Hold an ISO 15552 air cylinder of 32 mm bore by its nose, with its axis 30 mm above a flat base. The nose has a 30 mm collar and four M6 threads on a 32.5 mm square. The base has M6 threads 23 and 39 mm ahead of the cylinder's mounting face, 17 mm to each side of the axis. A moving saddle passes over the bracket with a tunnel 54 mm wide whose roof is 57 mm above the base. The rod's coupler comes back to 33 mm from the mounting face with its lock nut and hexagon, up to 17 mm across flats, and to 49 mm with its 26 mm body. The cylinder pulls away from the bracket with 483 N and pushes on it with 415 N. 600 a year are built.

An angle does this job: one leg on the base, the other against the cylinder's nose. I saw it from 6061 angle, mill it square and anodise it.

Both legs are 8 mm thick. The upright is weakest 16 mm up, where the lower screw holes and the collar's hole leave 29.5 mm of width. The upper two screws bend it there with 241 × 0.030 = 7.3 N m, so the stress is 7,300 / 315 = 23 MPa. The foot also has to pass under the coupler's hexagon, which leaves 20 mm above the base. Eight for the foot and 6 for a screw head make 14.

The bracket is 50 mm wide and 54 mm high, which leaves 2 mm on each side and 3 mm above inside the saddle's tunnel. The foot is 48 mm long and takes both rows of screws. A 30 mm hole centres the collar, and the four screws around it carry the pull.

The part in OpenSCAD (millimetres):

```openscad
// Cylinder bracket.

$fn = 96;

BRACKET_L = 48;
BRACKET_W = 50;
BRACKET_H = 54;
BRACKET_T = 8;
CYL_BOLT_SQ = 32.5;
CYL_COLLAR_D = 30;
ROD_H = 30;
CLEAR_6 = 6.6;

FOOT_AT = [for (x = [-39, -23], side = [-1, 1]) [x, side * 17]];

eps = 0.01;

// Hole up through a plate that stands on z = 0
module hole(d) {
    translate([0, 0, -eps])
        cylinder(d = d, h = BRACKET_T + 2 * eps);
}

module bracket() {
    difference() {
        union() {
            translate([-BRACKET_L, -BRACKET_W / 2, 0])
                cube([BRACKET_L, BRACKET_W, BRACKET_T]);
            translate([-BRACKET_T, -BRACKET_W / 2, 0])
                cube([BRACKET_T, BRACKET_W, BRACKET_H]);
        }

        for (p = FOOT_AT)
            translate(p) hole(CLEAR_6);

        translate([-BRACKET_T, 0, ROD_H]) rotate([90, 0, 90]) {
            hole(CYL_COLLAR_D);
            for (u = [-1, 1], v = [-1, 1])
                translate([u, v] * CYL_BOLT_SQ / 2) hole(CLEAR_6);
        }
    }
}

bracket();
```
